We need the wheel that pulls a sealing band, and a cogged guide belt beside it, through a bag sealer. Two go in each machine, so 6,000 a year.

All distances are forward from the mounting plate. The shaft is 11.97 mm in diameter with a flat 4.97 mm from its axis. It has a shoulder at 35 mm, ends at 51.5 mm and has an M5 thread in its end. The sealing band is PTFE-coated glass cloth, 15 mm wide and 0.2 mm thick, centred at 46 mm; its outer face must run 24.7 mm from the axis. The guide belt is 6 mm wide and 4 mm thick, centred at 60 mm. Its outer face should stand 0.1 mm beyond the band's, so that it presses lightly on its partner. A guard's inner face is at 71.8 mm.

It turns at 80 rpm and pulls about 7 N on the band, beside blocks at up to 250 °C.

The band's line fixes the rim: 24.7 less 0.2 makes a 49 mm wheel. I turn it from free-cutting steel bar and chrome it, since it runs all day against glass cloth in a warm place.

The rim starts at the shaft's shoulder and runs on to 65 mm. The guide belt lies in a groove 6.4 mm wide and 3.7 mm deep. The 4 mm belt therefore stands 0.3 mm out, 0.1 mm beyond the band.

The hub is 17 mm long and ends at 52 mm, half a millimetre past the shaft, so a screw and washer clamp the wheel and not the shaft's end. Its 12 mm bore has a matching flat, which takes the torque without a key.

In front of the hub the wheel is dished, from 33 to 38 mm across. That sinks the screw head behind the front face and still leaves about 2 mm of steel under the groove.

The part in FreeCAD (millimetres):

```python
"""Driving wheel."""

import FreeCAD as App
import Part
from FreeCAD import Vector

HUB_BORE = 12
HUB_FLAT = 5
WHEEL_D = 49
BAND_T = 0.2
GUIDE_W = 6
GUIDE_T = 4
GUIDE_AHEAD = 57
GUIDE_DEEP = GUIDE_T - BAND_T - 0.1  # the guide belts stand out of their grooves, and press on each other
WHEEL_BACK = 35
WHEEL_WEB = 52
WHEEL_FRONT = 65
GUIDE_GROOVE = (GUIDE_AHEAD - 0.2, GUIDE_AHEAD + GUIDE_W + 0.2)
DISH_FLOOR_D = 33
DISH_MOUTH_D = 38


def cylinder(d, start, end):
    return Part.makeCylinder(d / 2, end - start, Vector(0, 0, start))


def groove(d, start, end, outside=WHEEL_D + 2):
    return cylinder(outside, start, end).cut(cylinder(d, start, end))


def flat_bore(start, end):
    """A bore of 12 with a flat toward +x, 11 across."""
    flat = Part.makeBox(4, 12, end - start, Vector(HUB_FLAT, -6, start))
    return cylinder(HUB_BORE, start, end).cut(flat)


wheel = cylinder(WHEEL_D, WHEEL_BACK, WHEEL_FRONT)
wheel = wheel.makeChamfer(0.4, [e for e in wheel.Edges if isinstance(e.Curve, Part.Circle)])
wheel = wheel.cut(groove(WHEEL_D - 2 * GUIDE_DEEP, *GUIDE_GROOVE))

dish = Part.makeCone(DISH_FLOOR_D / 2, DISH_MOUTH_D / 2, WHEEL_FRONT - 1 - WHEEL_WEB, Vector(0, 0, WHEEL_WEB))
dish = dish.makeFillet(2, [e for e in dish.Edges if abs(e.CenterOfMass.z - WHEEL_WEB) < 0.01])
mouth = Part.makeCone(DISH_MOUTH_D / 2, DISH_MOUTH_D / 2 + 1, 1, Vector(0, 0, WHEEL_FRONT - 1))
wheel = wheel.cut(dish.fuse(mouth))

wheel = wheel.cut(flat_bore(WHEEL_BACK, WHEEL_FRONT))

result = wheel.removeSplitter()
Part.show(result)
```
